When a cleaning robot backs onto its dock, a sprung contact presses on this part and feeds it up to 30 A; it may arrive 50 mm to either side. The part sits in a pocket of the plastic rear cover, 144 mm wide and 28 mm high, whose floor lies 10 to 13 mm under the cover's curved outer surface at the middle and 3 mm less at the ends. The contact face should lie within 4 mm of that surface. From the pocket's centre, the 3 mm thick floor has 5.5 mm holes 50 mm to each side and a 14 mm hole in the middle. Through the middle one comes a brass post, 10 mm across flats with a 6 mm long M6 stud, which must touch metal directly. The face is wiped at every docking, in indoor air. Each robot has two, so 4,000 are made a year.

Current, wear and threads all point to solid metal. Brass C360 conducts well enough and cuts easily, and nickel plating keeps the contact face from tarnishing. At 4,000 a year, milling from flat bar in two set-ups needs no die.

- At 140 × 24 mm, the bar leaves 2 mm all round in the pocket. It reaches 70 mm each way, 20 mm more than the docking error.
- It is 10 mm thick, so at the middle its face comes level with the cover or up to 3 mm below it. At the ends it is level or stands up to 3 mm proud.
- Two M5 threads 50 mm out and an M6 thread in the middle start from the back. Their cores end 8.5 mm deep, which leaves 1.5 mm of closed metal in front, so no screw meets the dock's contact. The cores must be flat-bottomed, as drawn: drill until the point is 8.5 mm deep, then finish with an end mill. An ordinary 5 mm drill has a point 1.5 mm long, which would come through the face if the core were drilled to full width at that depth.
- The post screws against the bar's back, so the plastic wall isn't part of the current's path.
- The 240 mm² section carries 30 A at 0.13 A/mm², so it stays cool.

The part in FreeCAD (millimetres):

```python
"""Charging bar. Its back lies on z = 0."""

import FreeCAD as App
import Part
from FreeCAD import Vector

SIDES = (1, -1)
BAR_SIZE = (140, 24, 10)
BAR_SCREW_X = 50
BAR_THREAD = (6.5, 8.5)
POST_SIZE = (6, 15, 6, 10)


def both(points):
    """The points of the left side, and their twins on the right."""
    return [(side * x, *rest) for x, *rest in points for side in SIDES]


Z = Vector(0, 0, 1)


def drill(shape, points, way, d, depth):
    return shape.cut([Part.makeCylinder(d / 2, depth, Vector(*point), way) for point in points])


long, wide, thick = BAR_SIZE
bar = Part.makeBox(long, wide, thick, Vector(-long / 2, -wide / 2, 0))
bar = bar.makeFillet(5, [e for e in bar.Edges if abs(e.CenterOfMass.z - thick / 2) < 0.01])
for points, d, core in ((both([(BAR_SCREW_X, 0, 0)]), 5, 4.2), ([(0, 0, 0)], POST_SIZE[0], 5)):
    bar = drill(bar, points, Z, d, BAR_THREAD[0])
    bar = drill(bar, points, Z, core, BAR_THREAD[1])

result = bar.removeSplitter()
Part.show(result)
```
